A microphone capsule, 6 mm across and 2.7 mm high, has to be held in a hard plastic cup so that sound reaches only its front face and knocks on the cup are softened. The cup's bore is 7.4 mm at its ledge and 7.5 mm near the mouth, and the ledge has a 5 mm opening. From the ledge to the underside of the cover there are 3.7 mm. Solder pads on the capsule's back span 3.5 mm and must stay free. Assembly is by hand, pushing from the front; 50,000 sets a year are built.

Sealing and softening both ask for an elastomer, so the boot is moulded in TPE. Its 5.7 mm bore is stretched by the 6 mm capsule and grips it. An inward lip, 0.8 mm thick, keeps the capsule off the ledge, and its 4.6 mm hole clears the solder pads.

The outside is a cone, 7 mm at the back and 7.5 mm at the front, and the capsule swells it by about 0.25 mm. The back is then 7.25 mm in a 7.4 mm bore and starts loose. The front, at 7.75 mm, is squeezed into about 7.5 mm and makes the seal. One tight ring is easier to push home than a tight cylinder. At 3.5 mm long, the boot ends flush with the capsule's face and leaves 0.2 mm under the cover for the squeezed rubber to move into.

CAD program (FreeCAD, mm):

```python
"""Capsule boot. It enters the cup loose, small end first, and only its front half is squeezed, so that sound reaches only the capsule's face."""

import FreeCAD as App
import Part
from FreeCAD import Vector

BOOT_LIP = 0.8
BOOT_HOLE = 4.6
BOOT_BORE = 5.7
BOOT_L = 3.5
BOOT_SMALL_D, BOOT_D = 7, 7.5  # relaxed; the capsule swells it by 0.25


def revolved(*points):
    """A round body about z, from the diameter and z of each corner."""
    corners = [Vector(d / 2, 0, z) for d, z in points]
    profile = Part.Face(Part.makePolygon(corners + corners[:1]))
    return profile.revolve(Vector(0, 0, 0), Vector(0, 0, 1), 360)


result = revolved((BOOT_HOLE, 0), (BOOT_SMALL_D, 0), (BOOT_D, BOOT_L), (BOOT_BORE, BOOT_L), (BOOT_BORE, BOOT_LIP), (BOOT_HOLE, BOOT_LIP))
Part.show(result)
```
